This body joins a welding robot's fork to its turning tool flange. Datum: wrist centre; x forward, y left along the bend axis.

- Left: a drive output, 50 mm across, face at y = 62, six M4 threads at 17.5 mm radius. They can be reached only from the right.
- Right: a 25 x 47 x 12 bearing, y = -29 to -41.
- Front: two 65 x 85 x 10 bearings on x, from x = 124, held by a ring with six M3 on 95 mm.
- A 32 mm gearhead on a line parallel to x at y = 44, x = 32 to 92, then a 22 x 16 needle bearing. Mitre gears meet it at x = 0.
- Its 18-tooth pinion, x = 111 to 123, drives a 70-tooth gear on the flange, x = 111.5 to 124, both module 1. Behind that gear a 55 x 63 x 5 seal runs on the flange, x = 104 to 109.
- A torch cable with a 48 mm cuff passes along x.
- Within 60 mm of the bend axis, stay between y = -45.5 and 67.
- 44 N m peak about the bend axis; low mass; greased gears; spatter.
- 500 a year.

Crossing bores, an open cable way and low mass point to a cored casting. A356 in sand suits 500 a year; the seats are then machined. Without draft, the flat sides of the box, arm, ear and barrel would tear the sand. The mould is split at z = 0, and they slope inward from there by 1.5 degrees, which leaves at least 1.1 mm of stock on the faces to be machined. The barrel's round back is an 8 degree cone instead, which gives as much where it stands clear of the box and arm.

A barrel at the front holds the flange bearings in an 85 mm bore. A box on the left holds the gearhead, and a round ear on the right holds the pivot bearing. Faces at y = -43 and 64 leave 2.5 mm to the fork on the right and 3 mm on the left.

The gearhead's 32 mm bore leaves 3 mm of wall toward the cable and 4 mm outward, or 2 mm where the drive's 50 mm seat is sunk into the face, which is all that the width allows. That bore would cut through a full ring of screws to the drive, so the six M4 stand in two groups of three, above and below it. Their heads bear at y = 57, reached through a 45 mm bore that a cap can seal.

Two M6 set screws hold the gearhead. Four more M6 threads give each gear room a grease inlet and outlet.

CAD program (CadQuery, mm):

```python
"""Wrist housing."""

import math
import cadquery as cq

X, Y, Z = cq.Vector(1, 0, 0), cq.Vector(0, 1, 0), cq.Vector(0, 0, 1)
PITCH = {3: 0.5, 6: 1}
LEAD_IN = 0.5
DRAFT = 1.5  # on the flat sides of the casting, from the mould's split at z = 0
POINT = 0.3  # a 118 degree drill's point, in diameters


def face(out, x=0, y=0, z=0):
    """The plane through (x, y, z) that looks along out."""
    return cq.Plane(origin=(x, y, z), xDir=Y if abs(out.x) > 0.99 else X, normal=out)


def polar(r, angle):
    return r * math.cos(math.radians(angle)), r * math.sin(math.radians(angle))


def ring(pcd, count, start=0):
    return [polar(pcd / 2, start + 360 * k / count) for k in range(count)]


def outline(points):
    """A sketch through points (u, v) or (u, v, corner radius)."""
    corners = [p[:2] for p in points]
    sketch = cq.Sketch().polygon(corners + corners[:1])
    for p in points:
        if len(p) > 2:
            corner = cq.selectors.NearestToPointSelector((p[0], p[1], 0))
            sketch = sketch.reset().vertices(corner).fillet(p[2]).reset()
    return sketch


def spin(plane, points):
    """Revolves (radius, height[, corner radius]) about the plane's normal."""
    side = cq.Plane(origin=plane.origin, xDir=plane.xDir, normal=-plane.yDir)
    return cq.Workplane(side).placeSketch(outline(points)).revolve(360, (0, 0, 0), (0, 1, 0))


def rod(plane, d, z0, z1):
    return cq.Workplane(plane).workplane(offset=z0).circle(d / 2).extrude(z1 - z0)


def below(z):
    """All of the casting's space under z."""
    return cq.Workplane("XY", origin=(0, 0, z)).rect(400, 200).extrude(-80 - z)


def slope_side(out, x=0, y=0):
    """Cutter for a flat side that looks along out, passes through (x, y, 0) and leans inward by the draft as z rises."""
    return rod(face((out + Z * math.tan(math.radians(DRAFT))).normalized(), x, y), 500, 0, 20)


def seat(plane, d, depth, lead=True):
    """A round pocket; lead: a fit's edge is chamfered."""
    r = d / 2
    edge = [(r, -LEAD_IN), (r + LEAD_IN, 0)] if lead else [(r, 0)]
    return spin(plane, [(0, -depth), (r, -depth), *edge, (0, 0)])


def holes(plane, at, d, depth, tap=False):
    """Drilled or tapped holes with the drill's point at the bottom."""
    if tap:
        drill, drilled = d - PITCH[d], depth + 2 * PITCH[d]
        points = [(0, -drilled - POINT * drill), (drill / 2, -drilled), (drill / 2, -depth), (d / 2, -depth)]
    else:
        points = [(0, -depth - POINT * d), (d / 2, -depth)]
    hole = spin(cq.Plane.XY(), [*points, (d / 2, 0), (0, 0)]).val()
    return cq.Workplane(plane).pushPoints(at).eachpoint(lambda loc: hole.moved(loc), True)


B_OUT_D = 50
B_OUT_Y = 62
T_MODULE, T_WHEEL_TEETH, T_PINION_TEETH = 1, 70, 18
T_DRIVE_Y = T_MODULE * (T_WHEEL_TEETH + T_PINION_TEETH) / 2
BARREL_R, BARREL_BACK, BARREL_FRONT, BOX_IN, BOX_OUT, BOX_R = 48, 96, 150, 25, 64, 32
T_BEARING_X, T_GEARHEAD_D, T_GEARHEAD_END, T_CAP_X = 124, 32, 92, -27
NEEDLE_D = 22
NEEDLE_W = 16
T_DRIVE_AXIS = face(X, y=T_DRIVE_Y)
B_OUT_SCREWS = [polar(17.5, a) for a in (60, 90, 120, 240, 270, 300)]


def behind(x):
    """The face at x on the twist drive's axis, looking back."""
    return face(-X, x, T_DRIVE_Y)


WRIST_BOLTS = holes(face(Y, y=B_OUT_Y), B_OUT_SCREWS, 4.5, 6)
RETAINER_TAPS = holes(face(X, BARREL_FRONT), ring(95, 6, 30), 3, 7, tap=True)
GEARHEAD_LOCK = holes(face(-Z, 0, T_DRIVE_Y, -BOX_R), [(50, 0), (76, 0)], 6, BOX_R - T_GEARHEAD_D / 2 + 4, tap=True)
WRIST_GREASE = [
    holes(face(Z * side, x, y, side * r), [(0, 0)], 6, 13, tap=True)
    for x, y, r in ((0, T_DRIVE_Y, BOX_R), (117, 0, BARREL_R))
    for side in (1, -1)
]
WRIST_CUTS = [
    cq.Workplane(face(Y, 60, BOX_OUT)).rect(230, 100).extrude(4),
    seat(face(Y, y=BOX_OUT), B_OUT_D, BOX_OUT - B_OUT_Y),
    seat(face(Y, y=B_OUT_Y), 24, 9, lead=False),
    WRIST_BOLTS,
    rod(face(-Y, y=-43), 70, 0, 4),
    seat(face(-Y, y=-43), 46.98, 18),  # 47 N7 for the 6005 bearing
    seat(face(-Y, y=BOX_IN), 45, 57 - BOX_IN),
    rod(face(X, BARREL_FRONT), 150, 0, 4),
    seat(face(X, BARREL_FRONT), 85, BARREL_FRONT - T_BEARING_X),
    seat(face(X, T_BEARING_X), 79, 14, lead=False),
    seat(face(X, 110), 63, 6),
    seat(face(X, 104), 57, 9, lead=False),
    RETAINER_TAPS,
    rod(behind(T_CAP_X), 52, 0, 6),
    seat(behind(T_CAP_X), T_GEARHEAD_D, T_GEARHEAD_END - T_CAP_X),
    seat(behind(T_GEARHEAD_END), NEEDLE_D, NEEDLE_W, lead=False),
    seat(behind(T_GEARHEAD_END + NEEDLE_W), 21, 16.5, lead=False),
]


def cast_wrist():
    """The outside is shaped for the mould's upper half, and then mirrored."""
    barrel = spin(face(X), [
        (0, BARREL_BACK - 1.2), (20, BARREL_BACK - 1.2), (BARREL_R - 1, BARREL_BACK + 2.6, 8),  # an 8 degree cone, for draft
        (BARREL_R, 134), (53, 138), (53, BARREL_FRONT + 6), (0, BARREL_FRONT + 6)])

    # the arm from the ear to the barrel; its upright edges stay sharp: they lie inside other metal
    arm = (
        cq.Workplane("XZ", origin=(0, -44, 0))
        .polyline([(0, -26), (112, -16), (112, 16), (0, 26)]).close()
        .extrude(-18)
        .cut(slope_side(-Y, y=-42))
        .cut(slope_side(Y, y=-28))
    )
    arm = arm.faces("<Y or >Y").edges().filter(lambda e: e.Length() > 100).fillet(4)

    # the seam where the arm meets the barrel's back is blended
    seam = cq.selectors.BoxSelector((90, -50, -30), (112, -20, 30), boundingbox=True)
    body = barrel.union(arm).edges(seam).fillet(4).cut(slope_side(X, BARREL_FRONT + 3))

    # the twist drive's box: rounded while square and 0.2 too large on each side, and then sloped
    box = [(-BOX_R, -BOX_R, 31), (BARREL_FRONT + 2.2, -BOX_R + 4), (BARREL_FRONT + 2.2, BOX_R - 4), (-BOX_R, BOX_R, 31)]
    sides = (
        cq.Workplane("XZ", origin=(0, BOX_IN - 0.2, 0))
        .placeSketch(outline(box))
        .extrude(-(BOX_OUT - BOX_IN + 2.4))
        .faces("<Y").edges().fillet(4)
        .faces(">Y").edges().fillet(7)
    )
    ear = spin(face(Y), [(0, -45.2), (30, -45.2), (31, -26.8, 3), (0, -26.8)])
    sides = sides.union(ear).cut(below(-3))
    for out, x, y in ((-Y, 0, BOX_IN), (Y, 0, BOX_OUT + 2), (X, BARREL_FRONT + 2, 0), (-Y, 0, -45), (Y, 0, -27)):
        sides = sides.cut(slope_side(out, x, y))

    # both halves slope inward from the split
    body = body.union(sides).cut(below(0)).mirror("XY", union=True)

    return (
        body
        .cut(spin(face(X), [(0, 90), (25.5, 90), (25.5, 113), (36, 113), (36, 160), (0, 160)]))
        .cut(rod(face(Y), 42, -50, -20))
        .cut(rod(face(Y), 38, 20, 54))
        .cut(rod(T_DRIVE_AXIS, 20, -40, 88))
    )


part = cast_wrist()
for tool in [*WRIST_CUTS, GEARHEAD_LOCK, *WRIST_GREASE]:
    part = part.cut(tool)

result = part
```
